This housing carries the mechanism of a light spinning reel, in the wet, with 29 N at the spool and 236 N from the handle at the crank bearing; 100,000 a year. From the spool axis under the crank axle (x right from the front, y aft, z up), it meets the rod 80 mm up with a foot 55 to 62 long and 12 to 15 wide, and a side cover at x 1.7; the axle, at z 7, has a 13 x 5 bearing ending at x -13.6 and an M10 x 0.75 port 7 deep beyond, a gear of bore 4.1 turns at y 13.7, z 3, and a 3 mm guide pin lies at x -2.45, z -7. Forward on the spool axis sit a 6.5 mm pinion bush (4.4 to 8.7), a 12 mm clutch (18.5 to 26) and a 13 mm bearing (26 to 31); a wire circling at radius 19 must be pushed from 18.8 to 24.4 once a turn. A switch that frees the clutch turns 40° in a 4.2 mm hole at z -15, and a sprung ball 4 mm below its pivot holds it at either end. 2 mm screws hold the side cover (at y -6, z 27; y 17.4, z 17.4; y -10.5, z -8), the front bearing's retainer (three at radius 11.5) and a rear guard (one at x -0.8, z -2.5).

Foot, stem, gear housing and front nose are one moulding in glass-filled nylon, so no joint lies between the rod and these bearings. The crank bearing's 236 N on a 13 × 5 mm seat is 3.6 MPa.

The housing is open at x 1.7, so both large gears go in from the side; its walls are about 2 mm. The pinion bush reaches past that plane, so a rib carries its seat beyond the seam and closes round it. The seat is reamed for the press fit.

A 4 mm stud moulded on the side wall carries the gear. Two ribs hold the guide pin, in a hole drilled from the tail. The port's thread is cut.

The stem would be a thick lump, so a core from the foot hollows it, 8.3 mm wide at the top and 3 mm at the bottom. The ramp for the circling wire rises at 9.5° at most, which keeps the push gentle.

The part in CadQuery (millimetres):

```python
"""Body."""

import cadquery as cq
from math import atan, atan2, cos, degrees, hypot, radians, sin, sqrt, tan

PILOT = 1.6
AXLE_Z = 7
AXLE_LEFT = -13.6
BEARING_D = 13
BEARING_W = 5
FACE_TIP_X = 3.3
FACE_ROOT_X = 4.8
SPUR_MODULE = 0.5
SMALL_TEETH = 17
CAM_TEETH = 40
CAM_Z = 3
STUD_D = 4
STUD_X = (-11.4, -7.1)
CAM_Y = sqrt((SPUR_MODULE * (SMALL_TEETH + CAM_TEETH) / 2) ** 2 - (AXLE_Z - CAM_Z) ** 2)
GUIDE_X = -2.45
GUIDE_Z = -7
GUIDE_Y = -0.2
GUIDE_D = 3
HOUSING = [(-23, 3), (-20, -8.5), (-12, -11.6), (0, -12), (14, -12.7), (27, -11), (33, -2.5), (29.5, 9), (20.5, 19.5), (9, 24.2), (-2, 24.7), (-11, 22.3), (-19, 14.5)]
SKIN = ((-11.3, 5.5), (-10.3, 3), (-7.8, 1.2), (-4, 0.3), (0, 0), (3.8, 0.3), (7.2, 1.3), (9.5, 3.2), (10.5, 5.8))  # x, inset of the outline
ROOM = ((-9.5, 6), (-8.8, 4.2), (-6.8, 2.8), (-3, 2.05), (1.7, 1.8), (4.5, 2), (6.8, 2.8), (8.2, 4.4), (8.7, 6.3))
STEM = [  # z, front y, rear y, width, width of the front facet, its bulge
    (14, -18, 17, 16, 12, 0.5), (20, -17.2, 14, 13.2, 10, 0.4), (25.5, -16, 8.2, 10.6, 8.6, 0.3), (31, -14.8, 2.4, 9.7, 7.8, 0.3),
    (37, -14.4, -1.3, 10.5, 7.2, 0.3), (44, -14.9, -3, 11.9, 7, 0.3), (52, -16.2, -3.6, 13.7, 7.4, 0.6), (60, -18.2, -3.8, 15.2, 9, 1.2),
    (67, -21, -3.8, 15.9, 10.5, 1.7), (73, -25, -3.6, 15.8, 11, 2.4), (77, -29, -3, 15, 10.5, 3), (81, -33, -1.5, 13.7, 9.5, 3.2)]
STEM_CORE = [(33, -11.4, -6.2, 3), (52, -13, -6, 6.2), (67, -17, -5.8, 8), (83, -26, -5.6, 8.4)]  # z, front y, rear y, width
FOOT_L, FOOT_W, FOOT_Y, SADDLE_Z, SADDLE_R = 58, 15, -18, 79.5, 13.5  # tapered for a 16 to 17 mm reel seat
SEAM_X = 1.7
SEAM_Z = 31
PORT_D = 10
PORT_L = 7
PORT_CORE = 8.9
COVER_SCREWS = [(-6, 27), (17.4, 17.4), (-10.5, -8)]
FRONT_F, FLANGE_F, FLANGE_R, BEARING_F, NOSE_F = 16, 18.5, 20.8, 26, 31
FLANGE_DRAFT = degrees(atan(0.012))
RIB_F = (3.6, 7.9)
BUSH_D = 6.5
CLUTCH_D = 12
RAMP_ANGLE, RAMP_RISE, RAMP_SLOPE, RAMP_R = -58, 5.9, 9.5, 18.8  # under the spool, so that the bail opens freely with the roller toward the rod
RETAINER_SCREW_R = 11.5
GUARD_SCREW = (-0.8, -2.5)
SWITCH_Z = -15
SWITCH_SWING = 40
DETENT_R = 4
DETENT_SLOPE = 33
FORWARD = cq.Plane.named("XZ")
SIDE = cq.Plane.named("YZ")
AXLE = cq.Plane.named("YZ", (0, 0, AXLE_Z))


def polar(r, angle):
    return r * cos(radians(angle)), r * sin(radians(angle))


def rectangle(width, height):
    return cq.Workplane("XY").rect(width, height).val()


def rounded(width, height, radius):
    """A rectangle with round corners."""
    wire = rectangle(width, height)
    return wire.fillet2D(radius, wire.Vertices())


def slot(length, d):
    """A slot along x; the length is from centre to centre."""
    x, r = length / 2, d / 2
    return (
        cq.Workplane("XY")
        .moveTo(-x, -r)
        .lineTo(x, -r)
        .threePointArc((x + r, 0), (x, r))
        .lineTo(-x, r)
        .threePointArc((-x - r, 0), (-x, -r))
        .close()
        .val()
    )


def drafted(base, wire, length, draft):
    """Extrudes the wire at each point of the base; it narrows by the draft, and sharp corners stay sharp."""
    end = wire.offset2D(-abs(length) * tan(radians(draft)), "intersection")[0]
    prism = cq.Solid.makeLoft([wire, end.moved(cq.Location(cq.Vector(0, 0, length)))], True)
    return base.eachpoint(lambda loc: prism.moved(loc), True)


def post(plane, at, d, start, end, draft=0):
    """A round post or hole along the plane's normal; d holds at its start, and it narrows by the draft."""
    origin = plane.toWorldCoords((at[0], at[1], start))
    direction = plane.zDir * (end - start)
    length = abs(end - start)
    if draft:
        solid = cq.Solid.makeCone(d / 2, d / 2 - length * tan(radians(draft)), length, origin, direction)
    else:
        solid = cq.Solid.makeCylinder(d / 2, length, origin, direction)
    return cq.Workplane(obj=solid)


def pillow(rows):
    """The gear housing's rounded form, lofted from side to side."""
    sections = []
    for x, inset in rows:
        points = [(5 + (y - 5) * (1 - inset / 28), 6 + (z - 6) * (1 - inset / 18.5)) for y, z in HOUSING]
        sections.append(cq.Workplane("YZ", origin=(x, 0, 0)).spline(points, periodic=True, makeWire=True).val())
    return cq.Workplane(obj=cq.Solid.makeLoft(sections))


def shell_form():
    """Housing and stem in one, before the cover is parted from it."""
    sections = []
    for z, front, rear, width, facet, bulge in STEM:
        depth = rear - front - bulge
        side = [(facet / 2, front + bulge), (width / 2, front + bulge + 0.27 * depth), (0.4 * width, rear - 0.2 * depth)]
        sections.append(
            cq.Workplane("XY", origin=(0, 0, z))
            .moveTo(-facet / 2, front + bulge)
            .threePointArc((0, front), side[0])
            .spline([*side[1:], (0, rear), *[(-x, y) for x, y in side[::-1]]], includeCurrent=True)
            .close()
            .val()
        )
    front_cut = cq.Workplane("XY").box(40, 20, 2 * SEAM_Z).translate((0, -FRONT_F - 0.3 - 10, 0))
    return cq.Workplane(obj=cq.Solid.makeLoft(sections)).union(pillow(SKIN)).cut(front_cut)


def behind(angle):
    """All that lies behind the flange's back, with that plane turned about Z."""
    return (
        cq.Workplane("XY")
        .box(100, 100, 100, centered=(True, False, True))
        .rotate((0, 0, 0), (0, 0, 1), angle)
        .translate((0, -FRONT_F, 0))
    )


def make_foot():
    sections = []
    for along, keel, edge in ((-0.52, 78.2, 80.6), (0, 75.3, 79.2), (0.52, 78.2, 80.6)):
        sections.append(
            cq.Workplane("XZ", origin=(0, FOOT_Y + along * FOOT_L, 0))
            .moveTo(-8, edge)
            .threePointArc((0, keel), (8, edge))
            .lineTo(8, 84)
            .lineTo(-8, 84)
            .close()
            .val()
        )
    plate = cq.Workplane("XY", origin=(0, FOOT_Y, 74)).rect(FOOT_W, FOOT_L).extrude(7.7).edges("|Z").fillet(3.5)
    return cq.Workplane(obj=cq.Solid.makeLoft(sections)).intersect(plate)


def make_saddle():
    """The foot's hollow for the rod."""
    sections = [
        rounded(width, rear - front, 0.45 * width).moved(cq.Location(cq.Vector(0, (front + rear) / 2, z)))
        for z, front, rear, width in STEM_CORE
    ]
    core = cq.Workplane(obj=cq.Solid.makeLoft(sections, True))
    return core.union(post(FORWARD, (0, SADDLE_Z + SADDLE_R), 2 * SADDLE_R, -60, 70))


def make_ramp():
    """Lifts the trip lever slowly and lets it go."""
    outer = FLANGE_R - 0.1
    lean = RAMP_RISE / tan(radians(89))
    ramp = (
        cq.Workplane("XZ")
        .polyline([(RAMP_R, 0), (outer, 0), (outer - lean, RAMP_RISE), (RAMP_R + lean, RAMP_RISE)])
        .close()
        .revolve(155, (0, 0, 0), (0, 1, 0))
        .rotate((0, 0, 0), (0, 0, 1), RAMP_ANGLE - 90)
    )
    for angle, slope in ((RAMP_ANGLE, -RAMP_SLOPE), (RAMP_ANGLE - 76, 35)):
        ramp = ramp.cut(
            cq.Workplane("XY")
            .rect(100, 100)
            .extrude(50)
            .rotate((0, 0, 0), (1, 0, 0), slope)
            .rotate((0, 0, 0), (0, 0, 1), angle)
            .translate((0, 0, RAMP_RISE / 2))
        )
    return ramp.rotate((0, 0, 0), (1, 0, 0), 90).translate((0, -FLANGE_F, 0))


def make_nose():
    """Front flange, trip ramp and the housing of clutch and bearing."""
    nose = post(FORWARD, (0, 0), 2 * FLANGE_R, FRONT_F - 1, FLANGE_F)
    for side in (-1, 1):
        nose = nose.cut(behind(-side * FLANGE_DRAFT))
    nose = nose.union(post(FORWARD, (0, 0), 17, FLANGE_F, NOSE_F, 1))
    screws = cq.Workplane("XZ", origin=(0, -FLANGE_F, 0)).polarArray(RETAINER_SCREW_R - 2.5, 90, 360, 3)
    nose = nose.union(drafted(screws, slot(5, 4.6), NOSE_F - FLANGE_F, 1))
    nose = nose.union(make_ramp())
    swing = radians(SWITCH_SWING / 2)
    for side in (-1, 1):  # the switch's stops
        at = (side * (4.2 * cos(swing) + 4 * sin(swing)), SWITCH_Z + 4 * cos(swing) - 4.2 * sin(swing))
        nose = nose.union(post(FORWARD, at, 2, FLANGE_F, FLANGE_F + 1.2))
    return nose


def make_nose_bore():
    profile = [(0, RIB_F[0] - 0.1), (BUSH_D / 2 - 0.3, RIB_F[0] - 0.1), (BUSH_D / 2 - 0.2, RIB_F[1] - 0.9), (BUSH_D / 2 + 0.9, 9),  # leads the bush in
               (4.9, 9), (4.9, FLANGE_F), (CLUTCH_D / 2, FLANGE_F), (CLUTCH_D / 2, BEARING_F), (BEARING_D / 2, BEARING_F), (BEARING_D / 2, NOSE_F), (0, NOSE_F)]
    bore = cq.Workplane("XY").polyline([(r, -f) for r, f in profile]).close().revolve(360, (0, 0, 0), (0, 1, 0))
    for z, width, height in ((0, 14.4, 2.1), (-7, 5, 5)):  # keyways, and room for the cage's arm
        base = cq.Workplane("XZ", origin=(0, -FLANGE_F, z))
        bore = bore.union(drafted(base, rectangle(width, height), NOSE_F - FLANGE_F, -0.6))
    return bore


def make_pinion_rib():
    """Reaches past the seam and closes round the pinion's bush, clear of the face gear."""
    top = FACE_ROOT_X - 0.4
    base = cq.Workplane("YZ", origin=(top, -sum(RIB_F) / 2, 0))
    rib = drafted(base, rounded(RIB_F[1] - RIB_F[0], 9.4, 0.6), -11 - top, -0.6)
    gear_room = (
        cq.Workplane("XY", origin=(0, 0, AXLE_Z))
        .polyline([(5, 11.3), (FACE_TIP_X - 0.4, 11.4), (FACE_TIP_X - 0.4, 15), (5, 15)])
        .close()
        .revolve(360, (0, 0, 0), (1, 0, 0))
        .edges(cq.selectors.RadiusNthSelector(1))
        .fillet(0.6)
    )
    return rib.cut(gear_room)


def switch_bore():
    return post(FORWARD, (0, SWITCH_Z), 4.2, FRONT_F, FLANGE_F)


def detent_flank(side):
    """One side of the ridge that the switch's ball goes over."""
    base = cq.Workplane("YZ", origin=(0, 1 - FRONT_F, SWITCH_Z - DETENT_R - 1.4))
    return drafted(base, rectangle(4, 6), side * 13, -1).intersect(behind(-side * DETENT_SLOPE))


def port(d):
    """The opening for the crank or the cap, M10 x 0.75."""
    return post(AXLE, (0, 0), d, AXLE_LEFT, AXLE_LEFT - PORT_L)


def make_room():
    room = pillow(ROOM).intersect(behind(-FLANGE_DRAFT))
    for floor, rear, top in ((-2, 3, 23), (-0.5, -2, 28.8)):  # cores out the stem's root
        wire = cq.Wire.makePolygon([cq.Vector(-12.3, 18), cq.Vector(6, 18), cq.Vector(rear, top), cq.Vector(-11.8, top)], close=True)
        wire = wire.fillet2D(1.5, [v for v in wire.Vertices() if v.toTuple()[1] > 20])
        room = room.union(drafted(cq.Workplane("YZ", origin=(floor, 0, 0)), wire, 4, -1))
    for at in COVER_SCREWS:
        room = room.cut(post(SIDE, at, 5, -11, SEAM_X, 0.6))
    room = room.cut(post(AXLE, (0, 0), 15.6, -11, AXLE_LEFT + BEARING_W))
    for top, y, z, length, height in ((0.6, 1.5, -10, 5.8, 11), (0.4, 29, GUIDE_Z, 8, 5.8), (SEAM_X, 31, GUARD_SCREW[1], 8, 4.2)):
        # ribs for both ends of the guide pin, and the guard's screw
        room = room.cut(drafted(cq.Workplane("YZ", origin=(top, y, z)), rounded(length, height, 0.6), -11 - top, -0.6))
    return room


def body_moulding():
    cover_side = cq.Workplane("XY").box(20, 80, 60, centered=(False, True, False)).translate((SEAM_X, 0, SEAM_Z - 60))
    cam_boss = drafted(
        cq.Workplane("YZ", origin=(-10, CAM_Y / 2 + 1, (AXLE_Z + CAM_Z) / 2))
        .transformed(rotate=(0, 0, degrees(atan2(CAM_Z - AXLE_Z, CAM_Y - 2)))),
        slot(hypot(CAM_Y - 2, AXLE_Z - CAM_Z), 14),
        -3.6,
        30,
    )
    body = (
        shell_form()
        .cut(cover_side)
        .union(make_foot())
        .cut(make_saddle())
        .union(post(AXLE, (0, 0), 18.6, -9, AXLE_LEFT - PORT_L, 11))
        .union(cam_boss)
        .cut(make_room())
        .cut(post(SIDE, (CAM_Y, CAM_Z), 7.4, STUD_X[0], -8, -2))
        .union(post(SIDE, (CAM_Y, CAM_Z), STUD_D, *STUD_X))
        .union(make_pinion_rib())
        .union(make_nose())
        .cut(make_nose_bore())
        .cut(port(PORT_CORE))
        .cut(post(AXLE, (0, 0), BEARING_D, AXLE_LEFT, 0))
        .cut(post(AXLE, (0, 0), BEARING_D + 0.4, FACE_ROOT_X, AXLE_LEFT + BEARING_W, 0.6))
    )
    for at in COVER_SCREWS:
        body = body.union(post(SIDE, at, 3.6, SEAM_X, SEAM_X + 1))
    holes = [post(SIDE, at, PILOT, SEAM_X + 1, floor) for at, floor in zip(COVER_SCREWS, (-4.3, -5.5, -5.5))]
    holes += [post(FORWARD, polar(RETAINER_SCREW_R, 90 + 120 * k), PILOT, NOSE_F, NOSE_F - 7.6) for k in range(3)]
    holes += [post(SIDE, (CAM_Y, CAM_Z), PILOT, STUD_X[1], -12.4), switch_bore()]
    for hole in holes + [detent_flank(side) for side in (-1, 1)]:
        body = body.cut(hole)
    return body


result = (
    body_moulding()
    .cut(port(PORT_D))
    .cut(post(FORWARD, (GUIDE_X, GUIDE_Z), GUIDE_D, -GUIDE_Y, -36))
    .cut(post(FORWARD, GUARD_SCREW, PILOT, -26, -36))
    .cut(post(FORWARD, (0, 0), BUSH_D, 2, 9))  # the pinion bush's seat is reamed
)
```
